- Job: tie the two side walls of a steel hull together where a pair of outriggers is welded to their outsides, and hold down one end of a battery charger.
- Datum: top of the hull floor, middle of the hull.
- Walls: inner faces at y ±125, 5 mm thick. Floor and walls are mild steel.
- Outriggers: 80 mm high, centred at z 91, in line with this part.
- Load: each outrigger is pushed up with up to 6.2 kN, 118 mm outside its wall.
- Above: two motors, undersides at z 120.
- Charger: its end flange, 150 wide and 5 thick, lies on the floor and slides lengthwise under this part. Its screw holes there can't be reached.
- Dry inside, some dust. Quantity: 50 a year.

The outriggers try to pull the walls apart at their lower edges: 6.2 kN x 118 / 80 = 9.1 kN. A flat plate across the hull takes that directly, so I laser-cut one from 5 mm S235 and weld it to the floor and both walls.

It is 250 mm wide and 111 mm high, which leaves 9 mm under the motors and backs the outriggers over 60 of their 80 mm. There is a 140 x 50 mm slot in the middle. The outriggers' upper edges push the walls together just as hard, so the plate is bent, by 6.2 kN x 118 mm = 732 Nm. With slot and notch taken off, a strip 30.5 mm high remains above the slot and one of 24.5 mm below it. Without the floor's help their second moment of area is 426,000 mm⁴, and the lower edge, 55.2 mm from the neutral axis, sees 732,000 x 55.2 / 426,000 = 95 MPa. S235 yields at 235 MPa.

The notch at the foot is 152 mm wide and 6 mm high. It holds the charger's flange down, so that end needs no screws. The plate is powder coated with the hull.

The notch leaves 1 mm over the flange. Powder on the floor and on the notch's edge, up to 0.1 mm each, can take 0.2 mm of that, and the other 0.8 mm is for the welded floor, which is seldom flat. With the 0.3 mm that a laser-cut slot usually gets, only 0.1 mm would be left, and the flange could jam.

The part in FreeCAD (millimetres):

```python
"""Motor bulkhead. Ties the front outriggers together, under the motors. Its notch holds the charger's flange down.

Drawn flat: X runs across the hull, and Y up from the ground, with the top of the hull floor at Y 59.
"""

import FreeCAD as App
import Part
from FreeCAD import Vector

FOOT_PLAY = 1  # over the charger's flange, for powder and an uneven floor
PLATE_T = 5
HULL_Y = 130
HULL_Z0 = 54
BAY_Y, FLOOR_Z = HULL_Y - PLATE_T, HULL_Z0 + PLATE_T
LOW_BULKHEAD_Z = 170
CHARGER_SIZE = (230, 150, 70)
FOOT_T = 5

bulkhead = Part.makeBox(2 * BAY_Y, LOW_BULKHEAD_Z - FLOOR_Z, PLATE_T, Vector(-BAY_Y, FLOOR_Z, 0))

slot_y = (FLOOR_Z + LOW_BULKHEAD_Z) / 2
slot_r = 50 / 2
slot_x = 140 / 2 - slot_r
y0, y1 = slot_y - slot_r, slot_y + slot_r
slot = Part.Wire([
    Part.LineSegment(Vector(-slot_x, y0, 0), Vector(slot_x, y0, 0)).toShape(),
    Part.Arc(Vector(slot_x, y0, 0), Vector(slot_x + slot_r, slot_y, 0), Vector(slot_x, y1, 0)).toShape(),
    Part.LineSegment(Vector(slot_x, y1, 0), Vector(-slot_x, y1, 0)).toShape(),
    Part.Arc(Vector(-slot_x, y1, 0), Vector(-slot_x - slot_r, slot_y, 0), Vector(-slot_x, y0, 0)).toShape(),
])
bulkhead = bulkhead.cut(Part.Face(slot).extrude(Vector(0, 0, PLATE_T)))

notch_w = CHARGER_SIZE[1] + 2
notch_h = FOOT_T + FOOT_PLAY
bulkhead = bulkhead.cut(Part.makeBox(notch_w, 2 * notch_h, PLATE_T, Vector(-notch_w / 2, FLOOR_Z - notch_h, 0)))

result = bulkhead
Part.show(result)
```
